Each end of a mobile robot needs a floor for one gearmotor and one driver case. Coordinates (x, y) in mm are from the robot's centre.

- Support: two slotted bars, 30 wide, along y at x = −232 and −402, tops level.
- Motor bracket: foot over x −317 to −221, y −190 to −49. It has M6 threads at x = −305.5 and −261.5, y = −136, −100 and −64. Two 8 mm pins project 5.5 below it at (−305.5, −118) and (−233.5, −118). It must move 4 either way in x, square within 0.2°.
- Driver case: stands over x −409 to −324, y ±168. M5 screws at x = −396.5 and −336.5, y = ±185.
- Four M6 posts: x = −313 and −251, y = 126 and 184.
- A cable bush for a 20 mm hole: (−300, 110).

The belt pulls along x with 2.2 kN, 60 above the shelf. Room: y ±200, inside the belt and the joining plates on the bars. Six a year.

The belt's pull, 60 mm up, is a couple of 132 N m on a plate that spans two bars 170 mm apart, so each bar takes 776 N. The bracket's front screws stand 96.5 mm from the bar at x = −402, and there the plate carries 75 N m. Over an effective width of about 200 mm, 6 mm of 6061-T6 sees some 62 MPa; 3 mm would see four times that. Six millimetres also gives an M6 post a full diameter of thread.

The bracket slides in slots with 8 mm between their end centres. The six for screws are 6.6 wide. The two for pins are 8.2, so with the pins 72 mm apart the bracket can twist only 0.2 / 72, or 0.16°. The pins' 5.5 mm stays within the plate, above the bar.

Six M6 screws hold the shelf to the bars. They are countersunk, because most lie under the case or the bracket's foot.

The outline is 193 × 390 mm, 10 mm past the case's screws. It is laser-cut; the round screw holes are drilled in a jig and the rims chamfered. The two pin slots are cut undersize and milled to 8.2 0/−0.05: a laser's ±0.1 could let the bracket twist 0.24°.

The part in CadQuery (millimetres):

```python
"""Shelf."""

import math
import cadquery as cq

GRID = 30
HALF = GRID / 2
CAP_T = 3
CLEAR = {3: 3.4, 4: 4.5, 5: 5.5, 6: 6.6, 8: 9}  # clearance holes
SINK = {6: 13.44, 8: 17.92}  # ISO 10642 countersinks
LENGTH = 840
CROSS_X = 232
END_X = LENGTH / 2 - CAP_T - HALF
BELT_PITCH = 8
BELT_TEETH = 105
TEETH = 36
BELT_SPAN, BELT_SLOPE = (BELT_TEETH - TEETH) * BELT_PITCH / 2, 12.5
MOTOR_X = -BELT_SPAN * math.cos(math.radians(BELT_SLOPE))
MOTOR_FACE = 184
SHELF_T, SHELF_FRONT, SHELF_REAR, SHELF_HALF = 6, -412, -219, 195
FOOT_HOLES = [(x, y) for x in (-36, 8) for y in (48, 84, 120)]  # from the gearhead's face
TENSION_SLOT = 8
GUIDE_PINS = [(-36, 66), (36, 66)]
GUIDE_PIN_D = 8
GUIDE_PLAY = 0.2
SHELF_SCREWS = [(-END_X, y) for y in (-150, 0, 150)] + [(-CROSS_X, y) for y in (-170, -90, 150)]
SHELF_WAY, SHELF_WAY_D = (-300, 110), 20  # cable hole
CASE_X = -366.5
CASE_L = 336
END_HOLE_X = 30
END_HOLE_OUT = 17
SWITCH_X = 282
SWITCH_POST_Y = -155
SWITCH_POST_GRID = (62, 58)


def grid(size, at=(0, 0)):
    """The four corners of a hole pattern."""
    return [(at[0] + i * size[0] / 2, at[1] + j * size[1] / 2) for i in (-1, 1) for j in (-1, 1)]


CASE_FEET = grid((2 * END_HOLE_X, CASE_L + 2 * END_HOLE_OUT), (CASE_X, 0))
SHELF_SLOTS, GUIDE_SLOTS = ([(MOTOR_X + x, y - MOTOR_FACE) for x, y in spots] for spots in (FOOT_HOLES, GUIDE_PINS))
SWITCH_POSTS = grid(SWITCH_POST_GRID, (SWITCH_X, SWITCH_POST_Y))
SHELF_POSTS = [(-x, -y) for x, y in SWITCH_POSTS]  # the rear shelf is the front one, turned

shelf = (
    cq.Workplane("XY")
    .moveTo((SHELF_FRONT + SHELF_REAR) / 2, 0)
    .rect(SHELF_REAR - SHELF_FRONT, 2 * SHELF_HALF)
    .extrude(SHELF_T)
    .edges("|Z")
    .fillet(4)
    .faces(">Z")
    .workplane(origin=(0, 0, SHELF_T))
    .pushPoints(SHELF_SLOTS)
    .slot2D(TENSION_SLOT + CLEAR[6], CLEAR[6])  # the motor bracket slides here to tension the belt
    .cutThruAll()
    .pushPoints(GUIDE_SLOTS)
    .slot2D(TENSION_SLOT + GUIDE_PIN_D + GUIDE_PLAY, GUIDE_PIN_D + GUIDE_PLAY)
    .cutThruAll()
    .pushPoints(SHELF_POSTS)
    .hole(6)  # M6
    .pushPoints([SHELF_WAY])
    .hole(SHELF_WAY_D)
    .pushPoints(CASE_FEET)
    .hole(5)  # M5
    .pushPoints(SHELF_SCREWS)
    .cskHole(CLEAR[6], SINK[6], 90)
)

result = shelf
```
